This part earths a motor drive's heat sink and anchors the cables that enter from below. x is from the centre line, y from the case's centre, z from the wall.

Three power cables, 11 to 17 mm thick, run upwards at x = −37, 0 and 37, z = 127. They are tied at y = −142. Two earth lugs need M4 threads at (±67, −126), reached from the front and tightened to about 1.5 Nm.

Supports at y = −142 end at z = 115: plastic posts for 2.9 mm tapping screws at x = ±60 and an M4 steel spacer at x = −18.5. The heat sink's face is at z = 88, with an M4 thread at (0, −11), behind a 12.7 × 23.7 mm opening centred on y = −13.

On the way, the partition's front is at z = 90.5, capacitor cradles leave 12.4 mm about the centre line, and live pins end at (±6, −112, 103.5). We build 20,000 drives a year, with one each.

The earth lugs and the cable ties sit side by side, so one piece serves both. It is stamped from 2 mm galvanised steel, which suits 20,000 a year.

A bar 148 × 16 mm lies on the posts and the spacer. Ears at its ends carry the earth threads outside the cables. A 1.7 mm collar behind each gives 3.7 / 0.7 = 5 turns of thread, where the bare sheet would give fewer than three. A pair of slots, 18 mm apart, takes the tie round each cable.

An 11 mm wide stem runs up to the heat sink, with 0.7 mm to spare on either side between the capacitor cradles. It first steps back 20 mm, so that it passes 6.5 mm behind the live pins and 4.5 mm in front of the partition. A last 7 mm step takes its foot through the opening onto the sink. The stem's resistance is about 0.14 Ωmm²/m × 0.16 m / 22 mm² = 1 mΩ.

The part in build123d (millimetres):

```python
"""Earth bracket. A bar behind the cable entry, to which the cables and their screens are tied, with a stem to the heat sink.
The origin is the middle of the bar's back face, which lies at (0, -142, 115) in the drive."""

from build123d import *

def both(x, *ys):
    """Places left and right of the centre line."""
    return [(side * x, y) for y in ys for side in (-1, 1)]


M3_HOLE = 3.6
M4_HOLE = 4.8
PARTITION_Z = 88
PLATE_Z = 4
PLATE_T = 1
SPACER_L = 110
EARTH_T, EARTH_R, EARTH_W, EARTH_TOE, EARTH_KNEE, EARTH_STEP = 2, 1.6, 11, 8, 10, 7
EARTH_FOOT_Y, EARTH_HEAD_Y, EARTH_Z = -11, -142, PLATE_Z + PLATE_T + SPACER_L
EARTH_HEAD_W, EARTH_HEAD_H, EARTH_NECK, EAR_W, EAR_L, COLLAR_H = 148, 16, 14, 14, 23, 1.7
EARTH_SCREWS, HEAD_SCREWS, SPACER_X = both(67, 16), both(60, 0), -18.5  # about the middle of the bracket's head
CABLE_PITCH = 37
CABLES = [(k * CABLE_PITCH, 18) for k in (-1, 0, 1)]
TIE_L = 6
TIE_W = 2.5
CABLE_TIES = [(x + side * 9, 0) for x, _ in CABLES for side in (-1, 1)]


def rounds(places, d, start, end, draft=0, mode=Mode.ADD, plane=Plane.XY):
    """Round bosses or holes on the piece being built."""
    with BuildSketch(plane.offset(start)) as circles:
        with Locations(places):
            Circle(d / 2)
    extrude(circles.sketch, end - start, taper=draft, mode=mode)


CUT = Mode.SUBTRACT

foot, middle, edge, ear = EARTH_FOOT_Y - EARTH_HEAD_Y, EARTH_T / 2, EARTH_HEAD_H / 2, EARTH_HEAD_W / 2 - EAR_W
knee, low = foot - EARTH_KNEE, PARTITION_Z - EARTH_Z + middle
with BuildPart() as bracket:
    with BuildSketch(Plane.YZ):
        with BuildLine():
            FilletPolyline((0, middle), (EARTH_NECK, middle), (EARTH_NECK, low + EARTH_STEP), (knee, low + EARTH_STEP), (knee, low), (foot + EARTH_TOE, low),
                           radius=EARTH_R + middle)
        trace(line_width=EARTH_T)
    extrude(amount=EARTH_W / 2, both=True)
    with BuildSketch():
        Rectangle(EARTH_HEAD_W, EARTH_HEAD_H)
        Rectangle(EARTH_W, edge + 3, align=(Align.CENTER, Align.MIN))
        with Locations(both(ear + EAR_W / 2, EAR_L / 2)):
            Rectangle(EAR_W, EAR_L)
        fillet([v for v in vertices() if abs(v.X) <= ear and round(v.Y) in (edge, EAR_L)], 2)
        with Locations(CABLE_TIES):
            SlotOverall(TIE_L, TIE_W, rotation=90, mode=CUT)
    extrude(amount=EARTH_T)
    rounds(EARTH_SCREWS, 4 + EARTH_T, 0, -COLLAR_H)
    rounds(EARTH_SCREWS, 4, -COLLAR_H, EARTH_T, mode=CUT)  # tapped M4 (ISO 261) for the mains and motor earth lugs
    rounds(HEAD_SCREWS, M3_HOLE, 0, EARTH_T, mode=CUT)
    rounds([(SPACER_X, 0), (0, foot)], M4_HOLE, low - middle, EARTH_T, mode=CUT)

result = bracket.part
```
